Two M12 proximity switches watch the ends of a lead screw's stroke. Design what holds them; 100 a year.

Use the screw's axis and the top of its mounting plate as datum. A steel collar, 64 mm across, travels up and down the axis. The switches point at it horizontally, at 39 and 126 mm above the plate, with their noses 2 mm from the collar. Each must be adjustable by 3 mm up and down, because it has to respond 1 mm before a hard stop. Their threaded bodies can be clamped from about 14 mm outside the collar, between two nuts 18 mm across flats.

The plate offers M4 threads 32 mm out from the axis and 9 mm to either side. Two 14 mm rods stand 42 mm to each side of that line and 42 mm out. The ceiling is 165 mm above the plate. The only loads are the switches' 25 g each, their cables and the vehicle's shaking.

The 2 mm sensing gap is what matters, so the upright should not wave about. Steel sheet, 3 mm thick and 32 mm wide, is stiff enough for two 25 g switches. One bend makes foot and upright from a single laser-cut blank.

The upright's inner face stands 46 mm from the screw's axis, 14 mm clear of the collar. It rises 142 mm, which leaves 16 mm above the upper switch for its nut and stays below the ceiling. At 32 mm wide it passes between the two rods, whose near sides are 70 mm apart.

Each switch has an upright slot, 12.4 × 18.4 mm. An M12 body can move 3 mm up or down in it and is then clamped by its nuts.

The foot turns inward, toward the axis, to reach the M4 threads; its holes are 4.5 mm.

The model, in OpenSCAD:

```openscad
// Switch bracket.

$fn = 96;

BOX_TOP = 835;
TOP_PLATE = [226, 312, 6];
CARRIER = [204, 292, 10];
CARRIER_Z = BOX_TOP + TOP_PLATE[2];
CENTRING_Z = CARRIER_Z + CARRIER[2];
ROD_L = 165;
DRIVE_PLATE_T = 8;
DRIVE_PLATE_Z = CENTRING_Z - ROD_L - DRIVE_PLATE_T;
NUT_Z = 716;
NUT_FLANGE = [48, 10];
COLLAR_Z = NUT_Z + NUT_FLANGE[1];
COLLAR_H = 20;
SWITCH_X = 46;
SWITCH_FOOT = [32, 9];
SWITCH_SLOT = [18.4, 12.4];
BRACKET_T = 3;
STROKE = [-2, 67];  // how far the collar runs down and up from COLLAR_Z, to its hard stops
SWITCH_ZS = [COLLAR_Z + STROKE[0] + 1, COLLAR_Z + COLLAR_H + STROKE[1] - 1];  // each sees the steel collar 1 before its stop, and can be set 3 each way
CLEAR_M4 = 4.5;

width = 32;
corner = 3;
eps = 0.01;

function bend_radius(t) = t < 3 ? t : 1.25 * t;

function arc(centre, radius, from, to, steps = 24) =
    [for (i = [0 : steps])
        let (a = from + (to - from) * i / steps)
        centre + radius * [cos(a), sin(a)]];

r = bend_radius(BRACKET_T);
base = DRIVE_PLATE_Z + DRIVE_PLATE_T;
height = SWITCH_ZS[1] + 16 - base;

// The bent sheet seen from the side: x, z.
module side_profile() {
    back = SWITCH_FOOT[0] - 7;
    centre = [SWITCH_X - r, BRACKET_T + r];
    polygon(concat(
        [[back, 0]],
        arc(centre, r + BRACKET_T, -90, 0),
        [[SWITCH_X + BRACKET_T, height + eps], [SWITCH_X, height + eps]],
        arc(centre, r, 0, -90),
        [[back, BRACKET_T]]
    ));
}

// The bracket seen along x, with the flange's rounded corners: y, z.
module front_outline() {
    hull() {
        translate([-width / 2, -eps]) square([width, 1]);
        for (s = [-1, 1])
            translate([s * (width / 2 - corner), height - corner]) circle(corner);
    }
}

// A slot of overall size [length, width], upright.
module slot(size) {
    hull()
        for (s = [-1, 1])
            translate([0, s * (size[0] - size[1]) / 2]) circle(d = size[1]);
}

module bracket() {
    difference() {
        intersection() {
            rotate([90, 0, 0])
                linear_extrude(width + 2, center = true) side_profile();
            rotate([90, 0, 90])
                linear_extrude(SWITCH_X + BRACKET_T + 1) front_outline();
        }
        for (s = [-1, 1])
            translate([SWITCH_FOOT[0], s * SWITCH_FOOT[1], -eps])
                cylinder(d = CLEAR_M4, h = BRACKET_T + 2 * eps);
        for (z = SWITCH_ZS)
            translate([SWITCH_X - eps, 0, z - base])
                rotate([90, 0, 90])
                    linear_extrude(BRACKET_T + 2 * eps) slot(SWITCH_SLOT);
    }
}

bracket();
```
